On a trolley's deck this piece ties an end guard to a corner post and gives the lift-off gate beside it something to latch to. From the end guard's middle (x along it, y inward), the guard's 3.2 mm uprights stand at x = 100 and 150 with inner faces at y = 6.2, and the 22 mm post is at (202, 17.2); the gate crosses near x = 220, with an open cell from y = 21 to 94 and from 52 to 98 mm above the guard's bottom wire. The gate's pegs stand 8 mm deep in the deck, so it must rise that far before it tips outward. The gate's 5 mm bolt drops at (226.5, 51.2) to a height of 47 mm and rises to 94 mm; light goods push outward, and 16,000 are needed a year.

I bend a hairpin from 5 mm S355 wire. Two legs 24 mm apart resist twisting where a single wire would turn about its welds, and the round end leaves no sharp tip beside the user's hands.

The legs lie across both uprights, where they are resistance welded. They slant in at 50°, pass the post with 1.5 mm to spare, and run out through the gate's cell at y = 44.7. So the end guard cannot be pushed off its post. Outside, at x = 233, the nose turns square along the gate for 22 mm. The bolt drops behind it with 1.5 mm of play.

Set at 76 mm high, the hairpin reaches from 61.5 to 90.5 mm. That clears the cell's wires, with 9.5 mm below it for the gate's 8 mm rise, and the raised bolt at 94 mm passes over it. Bends of 6 mm centreline radius suit a CNC wire bender.

The part in CadQuery (millimetres):

```python
"""Keeper. x and y are the end guard's; z = 0 is midway between the legs, 76 mm above the guard's bottom wire."""

from math import cos, radians, sin, tan
import cadquery as cq

TUBE, POST_X, POST_Y = 22, 202, 330
FRAME_D = 6
HAIRPIN_D = 5
BOLT_D = 5
GRID_D = 3.2
WIRE_R = 6
WIRE_TIP = 0.5
MESH = 50
PLAY, PANEL_PLAY = 0.5, 1.5  # within one panel, and between a welded panel and what it hooks to
SET_DOWN = 0.04
UPRIGHT_Y = (FRAME_D + GRID_D) / 2
RAIL_Y = UPRIGHT_Y - GRID_D + SET_DOWN
TRACK_Y = RAIL_Y - GRID_D + SET_DOWN
HAIRPIN_Y = UPRIGHT_Y + (GRID_D + HAIRPIN_D) / 2
POST_IN = UPRIGHT_Y + (GRID_D + TUBE) / 2  # the outermost uprights bear on the posts
HAIRPIN_W, HAIRPIN_TAIL = 24, 6
KEEPER_SLANT = 50
NOSE_L = 22
BOLT_X = 5 * MESH
BOLT_REACH = 46
BOLT_Y = TRACK_Y - (GRID_D + BOLT_D) / 2 - PLAY
GATE_GAP = 1


def hairpin_path(plan):
    """Two legs, one above the other, that follow the plan and meet in a half round at its last point."""
    points = [cq.Vector(x, y, 0) for x, y in plan]
    tip, r = points[-1], HAIRPIN_W / 2
    root = tip - (tip - points[-2]).normalized() * r
    leg, rise = [*points[:-1], root], cq.Vector(0, 0, r)
    lower = cq.Wire.makePolygon([p - rise for p in leg]).fillet(WIRE_R)
    bend = cq.Edge.makeThreePointArc(root - rise, tip, root + rise)
    upper = cq.Wire.makePolygon([p + rise for p in leg[::-1]]).fillet(WIRE_R)
    return cq.Wire.assembleEdges([*lower.Edges(), bend, *upper.Edges()])


def round_post(post, slant, y):
    """Where a hairpin leaves the panel at that slant to pass close by the post, and where it has come in as far as y."""
    a = radians(slant)
    x = post - ((TUBE + HAIRPIN_D) / 2 + PANEL_PLAY + (POST_IN - HAIRPIN_Y) * cos(a)) / sin(a)
    return [(x, HAIRPIN_Y), (x + (y - HAIRPIN_Y) / tan(a), y)]


def keeper_path():
    """Passes behind the post and out through the gate; its nose turns square in front of the drop bolt."""
    room = (BOLT_D + HAIRPIN_D) / 2 + PANEL_PLAY
    x = POST_X + POST_IN + GATE_GAP - BOLT_Y + room
    y = POST_Y + POST_IN - BOLT_X - BOLT_REACH - room
    return hairpin_path([(2 * MESH - HAIRPIN_TAIL, HAIRPIN_Y), *round_post(POST_X, KEEPER_SLANT, y), (x, y), (x, y + NOSE_L)])


path = keeper_path()
d = HAIRPIN_D
tip = WIRE_TIP

result = (
    cq.Workplane("YZ", origin=path.startPoint().toTuple())
    .circle(d / 2)
    .sweep(path)
    .faces("%PLANE")
    .edges()
    .chamfer(tip)
)
```
